This piece stiffens the thin lower skin of a drone's wing, between the main and rear spars, outboard of the lift boom. One is needed on each side.

In mm, x forward from the root's leading edge, y outboard:
- End ribs have their faces at y 702 and 1773.5.
- The main spar's cap ends at x -206 inboard and x -261 outboard. The rear spar's face is at x -349.
- The skin is 0.7 polycarbonate, NACA 4414, chord 396 to 305, trailing edge at x -438.
- A connector mount lies on the skin out to y 713, 100 long about x -258.
- A servo opening, 62 x 60, is centred at (-275, 1409). Screw blocks 13 square stand round it at ±21 in x and ±37.5 in y.
- A compass 24 across passes at (-300, 1680).
- 60 a year.

Behind the main spar this section's lower face is almost straight: across the bay it leaves a plane by only about 0.1 mm. So the core can stay flat. It needs no bending, and one shape turned over serves both wings.

It is rigid foam, 3 mm thick, laser-cut and bonded to the skin all over. It tapers from 142 to 87 mm wide and keeps 0.6 mm from the spar's cap and the rear spar.

The rest is cut away for what stands on the skin. A notch at the inner end clears the connector mount by 2 mm. An 80 x 91 mm cutout takes the servo and its blocks; it breaks through the front edge, but leaves 41 mm of foam along the rear spar, so the core stays in one piece. A 26 mm hole clears the compass.

CAD program (CadQuery, mm):

```python
"""Lower outer box core."""

import math
import cadquery as cq

BOND = 0.12
WING_WALL = 0.7
THIN_PLY = 3
BOOM_RIB = 18
ROOT_Y = 213
ROOT_CHORD = 438
TIP_CHORD = 302
TIP_Y = 1806
WING_FOIL = (0.14, 0.04)
CAMBER_AT = 0.4
EDGE = 0.9
SPAR_AT = 0.4
CAP = (12, 2)
REAR_SPAR_X = -350.7
WING_RIBS = (1075, 1360, 1775)
CORE, CORE_GAP = 3, 0.6  # rigid PET foam, 150 kg/m3
COMPASS_AT, COMPASS = (-300, 1680), (24, 10)  # in each lower skin, a metre from the nearest lift lead
BOOM_PLUG_X = -258
SADDLE = (100, 20, 34)
BOOM_Y = 693
AILERON_AXIS = (-358.4, 17.2)
SERVO_Y = 1413
COVER_SCREWS = (42, 75)
SERVO_AT = (74, -6.8)
COVER_AT = (9, -4)
ACCESS_D = 50
ACCESS_PITCH = (12, 10)
COVER_BLOCK = (13, 13)


def crossing(poles, x):
    """The first point of that curve whose X has the value."""
    ends = [poles[0], *((a + b) * 0.5 for a, b in zip(poles[1:-2], poles[2:-1])), poles[-1]]
    for a, p, b in zip(ends, poles[1:], ends[1:]):
        u, v, w = (q.x - x for q in (a, p, b))
        if u * w <= 0:
            t, step = 0.5, 0.25
            for _ in range(20):
                t += math.copysign(step, u * (u * (1 - t) ** 2 + 2 * v * t * (1 - t) + w * t * t))
                step /= 2
            return a * (1 - t) ** 2 + p * (2 * t * (1 - t)) + b * (t * t)


def moved_in(poles, axis, depth):
    """The polygon with each side moved inward by the depth."""
    normals = [cq.Vector(axis).cross(b - a).normalized() for a, b in zip(poles, poles[1:])]
    return [
        p + (m + n) * (depth / (1 + m.dot(n)))
        for p, m, n in zip(poles, [normals[0], *normals], [*normals, normals[-1]])
    ]


def foil(aft, chord, side, shape):
    """Height of a NACA four-digit section above (side 1) or below (side -1) its chord."""
    s, (thickness, camber) = aft / chord, shape
    half = 5 * thickness * (0.2969 * s ** 0.5 - 0.126 * s - 0.3516 * s ** 2 + 0.2843 * s ** 3 - 0.1036 * s ** 4)
    mean = camber * (1 - ((s - CAMBER_AT) / (CAMBER_AT if s < CAMBER_AT else 1 - CAMBER_AT)) ** 2)
    return chord * (half + side * mean) + EDGE * s


def chord_at(y):
    return ROOT_CHORD + (TIP_CHORD - ROOT_CHORD) * (y - ROOT_Y) / (TIP_Y - ROOT_Y)


def wing_lines(y, inset):
    """The lower face of the wing, from just past the parting at its nose to just past its trailing edge."""
    chord = chord_at(y)
    nose = chord - ROOT_CHORD
    afts = [chord * (1 - math.cos(k * math.pi / 18)) / 2 for k in range(1, 17)] + [0.995 * chord, chord + 6]
    lip = 0.5 * foil(afts[0], chord, 0, WING_FOIL)
    section = [(-0.1, -lip - 2), (0, -lip), (0, lip), *((a, foil(a, chord, -1, WING_FOIL)) for a in afts)]
    return moved_in([cq.Vector(nose - a, y, -h) for a, h in section], (0, 1, 0), inset)


def spar_x(y):
    return chord_at(y) * (1 - SPAR_AT) - ROOT_CHORD


def core_edges(y):
    """The rear and the front edge of the core behind the main spar."""
    return REAR_SPAR_X + THIN_PLY / 2 + CORE_GAP, spar_x(y) - (CAP[0] / 2 + CORE_GAP)


def core_spot(x, y, depth=0):
    """So deep in a core, from the face that is bonded to the skin."""

    def at(dx, dy):
        return cq.Vector(x + dx, y + dy, crossing(wing_lines(y + dy, WING_WALL + BOND), x + dx).z)

    outward = (at(0, 1) - at(0, -1)).cross(at(1, 0) - at(-1, 0)).normalized()
    return at(0, 0) - outward * depth


def lower_core_plane(bays):
    """The lower cores are flat. x and y are nearly the wing's."""
    root, tip = ([core_spot(x, y) for x in core_edges(y)] for y in bays)
    chord = root[1] - root[0] + tip[1] - tip[0]
    return cq.Plane(
        origin=(0, 0, 0),
        xDir=chord,
        normal=chord.cross(tip[0] + tip[1] - root[0] - root[1]),
    )


OUTER_BAYS = (BOOM_Y + BOOM_RIB / 2 + 0.15, WING_RIBS[2] - THIN_PLY / 2 - 0.15)

plane = lower_core_plane(OUTER_BAYS)


def flat(*spots):
    """x and y of places in the wing, in the frame of the core."""
    places = [plane.toLocalCoords(core_spot(x, y, CORE / 2)) for x, y in spots]
    return [(p.x, p.y) for p in places]


root, tip = ([(x, y) for x in core_edges(y)] for y in OUTER_BAYS)
saddle_at = (BOOM_PLUG_X, BOOM_Y + (SADDLE[1] - SADDLE[2]) / 2)
cover_at = (AILERON_AXIS[0] + SERVO_AT[0] + COVER_AT[0] + 8, SERVO_Y + COVER_AT[1])

result = (
    cq.Workplane("XY")
    .workplane(offset=-CORE / 2)
    .polyline(flat(*root, *tip[::-1]))
    .close()
    .extrude(CORE)
    .pushPoints(flat(saddle_at))
    .rect(SADDLE[0] + 4, SADDLE[1] + SADDLE[2] + 4)
    .cutBlind(CORE)
    .pushPoints(flat(cover_at))
    .rect(ACCESS_D + ACCESS_PITCH[0] + 18, COVER_SCREWS[1] + COVER_BLOCK[1] + 3)
    .cutBlind(CORE)
    .pushPoints(flat(COMPASS_AT))
    .circle((COMPASS[0] + 2) / 2)
    .cutBlind(CORE)
)
```
